- A robot's climbing flipper is an arm with a toothed belt round it. This part fills the gap between arm and belt, and the belt slides on it when the flipper bears on the ground.
- Seat: the arm's straight edge, 12 mm wide. Datum on it: a point near the hinge, with distances toward the tip.
- M3 threads in the edge at 45.5 and 104 mm, in the middle of its width.
- The belt's tooth tips pass 25.3 mm over the edge at the datum and 6.0 mm over it at 160 mm, in a straight line.
- The edge is straight from −10 to 165 mm.
- Load: at worst the robot's whole 245 N on one spot, with shocks from stairs.
- Wet grit between belt and rail.
- Needed: 80 a year.

The belt slides here under load, so I choose UHMW polyethylene, which has low friction and stands grit. The outline is a wedge, 160 mm long at the foot, whose top follows the belt about 0.9 mm below its teeth. The belt touches it only when pressed in. It is milled from sheet, 8 mm thick, which fits inside the arm's 12 mm edge.

A solid wedge would be hard and heavy. In its taller part, ten leaning slots at a pitch of 10.5 mm leave webs of 2.6 mm that can give under a shock, between a 4 mm foot and a 3 mm cap. If one web took the whole 245 N, plain compression would be 245 / (2.6 × 8) = 12 MPa. The cap spreads it further, except at the screws' access holes.

The two screws clamp the foot alone. A driver reaches them through 6 mm holes from the top, and the first stands amid a slot, so that its hole only nicks the neighbouring webs.

The cap alone is too weak at these holes: they leave it only 1 mm on either side. With the whole 245 N over the first one, the two strips, 3 mm deep, would be sheared at 245 / (4 × 1 × 3) = 20 MPa, and this polyethylene yields at about 12 MPa in shear. So once the screws are tight, each hole gets a plug of UHMW polyethylene rod, turned to 6.2 mm so that it grips, cut 13 mm long for the first and 6 mm for the second, pressed down onto the screw's head and trimmed flush with the top. The plug carries the load down to the screw. On the ring round the head's socket, 18 mm², that is 245 / 18 = 14 MPa, and in compression this polyethylene yields at about 20 MPa. The belt presses the plug home again whenever the flipper bears on the ground. When the rail is changed, a wood screw turned into each plug draws it out. The plugs are pieces of their own, so the model shows the holes open.

The model, in build123d:

```python
"""Wedge rail."""

import math
from build123d import *

CLEARANCE = {2.5: 2.9, 3: 3.4, 4: 4.5, 6: 6.6}
SLOT_R = 2.1
WEDGE_L = 160
WEDGE_T = 8
WEDGE_HIGH = 25.3
WEDGE_LOW = 5.2
WEDGE_LEAN = 18
WEDGE_SLOTS, WEDGE_SLOT_PITCH, WEDGE_SLOT_W, WEDGE_FOOT, WEDGE_CAP = 10, 10.5, 7.8, 4, 3
WEDGE_SCREWS, WEDGE_ACCESS_D = [45.5, 104], 6  # the first screw stands amid a slot, between two webs


def tan(degrees):
    return math.tan(math.radians(degrees))


ALONG_Y = Rot(-90, 0, 0)


def on(base, places):
    return [base * place for place in places]


WEDGE_HOLES = [Pos(x, 0, WEDGE_T / 2) * ALONG_Y for x in WEDGE_SCREWS]

lean = tan(WEDGE_LEAN)
top = [(WEDGE_L, WEDGE_LOW), (-lean * WEDGE_HIGH, WEDGE_HIGH)]
with BuildSketch() as slots:
    with Locations(*[(3 + k * WEDGE_SLOT_PITCH - lean * WEDGE_FOOT, WEDGE_FOOT) for k in range(WEDGE_SLOTS)]):
        Polygon((0, 0), (WEDGE_SLOT_W, 0), (WEDGE_SLOT_W - lean * WEDGE_HIGH, WEDGE_HIGH), top[1], align=None)
    Polygon((top[1][0], 0), (WEDGE_L, 0), *[(x, y - WEDGE_CAP) for x, y in top], align=None, mode=Mode.INTERSECT)
    fillet(slots.vertices(), SLOT_R)
with BuildPart() as rail:
    with BuildSketch() as outline:
        Polygon((0, 0), (WEDGE_L, 0), *top, align=None)
        fillet(outline.vertices(), 1.5)
        add(slots.sketch, mode=Mode.SUBTRACT)
    extrude(amount=WEDGE_T)
    # Once its screw is tight, each access hole is closed with a plug of the same polyethylene, which carries the belt there
    with Locations(*on(Pos(0, WEDGE_HIGH), WEDGE_HOLES)):
        CounterBoreHole(CLEARANCE[3] / 2, WEDGE_ACCESS_D / 2, WEDGE_HIGH - WEDGE_FOOT)

result = rail.part
```
